- End plate of a sliding brush cassette, on the side that goes in first; 1,000 a year, wet.
- Datum: roller axis; y rearward, z up.
- It fills the 8 mm between the cassette body and a steel carrier face. That face spans only y ±24.5; the heads of the plate's three 3.5 mm tapping screws, 6.6 mm across, stand beside it.
- Body: brush hood of 34.5 mm radius; suction chamber back to y 72.5, roof at z 16; lower edge z -22. Screw bores of 2.8 mm at (-28.5, 22.5), (30.5, 19.5), (68.5, -2).
- Roller plug: a 34 mm collar reaches 5.5 mm into the plate's space. It turns free at work, and the plate must carry it when the cassette is out.
- Two disc magnets, 12 x 3 mm, grip the carrier at y ±17, z 20.
- Two screw tips end at the carrier's face, y ±19, z 0.
- On the way in it passes under rails at z 32, their screw heads at y ±27 down to z 30.3, and a foam seal at y 57 hanging to z 14.7.

This is a flat plate with a busy outline, so I laser-cut it from 8 mm 6061, drill the screw holes, mill the two flat magnet pockets and anodise it. The full 8 mm leaves 5 mm of metal behind the 3 mm magnet pockets and surrounds the roller's collar over its 5.5 mm.

The central hole is 35.5 mm, 0.75 mm clear all round the collar. At work nothing touches; with the cassette out, the roller drops by that much and rests in the plate. Two side slots, 8 mm wide, keep clear of the screw tips.

The top edge follows what it must pass. It rises to 31.5 mm between the rails and steps down to about 29 mm under their screw heads.

Over the suction chamber it stops at 15.2 mm, 0.8 mm below the body's roof, with a sloped rear corner. The foam seal is squeezed in two small steps instead of being caught by one edge.

The part in CadQuery (millimetres):

```python
"""Drive end. From the roller's axis x points rearward and y up (the brief's y and z); z = 0 lies on the cassette body, z = 8 on the carrier's face."""

import cadquery as cq

ROLLER_Z = 46
END_T = 8
CHAMBER_TOP = 62
PORTS = [(-28.5, 22.5), (30.5, 19.5), (68.5, -2)]
MAGNETS, MAGNET_SEAT = [(-17, 20), (17, 20)], (12.2, 3)
HOUSING_PCD = 38

HOOD_OUT = 34.5
HOOD_FOOT = -22
CHAMBER_REAR = 72.5

roof = CHAMBER_TOP - ROLLER_Z - 0.8  # a half step that leads the foam seal onto the chamber
outline = [
    (-HOOD_OUT, 10), (-HOOD_OUT, HOOD_FOOT), (CHAMBER_REAR + 0.5, HOOD_FOOT), (CHAMBER_REAR + 0.5, roof - 3), (CHAMBER_REAR - 2, roof),
    (34.5, roof), (34.5, 23), (29, 28.5), (22, 29), (14, 31.5), (-14, 31.5), (-22, 29), (-29, 28.5), (-33.5, 23),
]

PLUG_COLLAR = (34, 29.5, 8)  # the roller plug's collar: outside, bore, length

plate = cq.Workplane("XY").polyline(outline).close().extrude(END_T)

# carries the roller plug's collar while the cassette is out; clear of the two screw tips
plate = (
    plate.faces(">Z").workplane(origin=(0, 0, END_T))
    .circle(PLUG_COLLAR[0] / 2 + 0.75).cutThruAll()
    .pushPoints([(0, 0)]).slot2D(HOUSING_PCD + 8, 8).cutThruAll()
    .pushPoints(PORTS).hole(3.8)
    .pushPoints(MAGNETS).hole(*MAGNET_SEAT)
)

result = plate
```
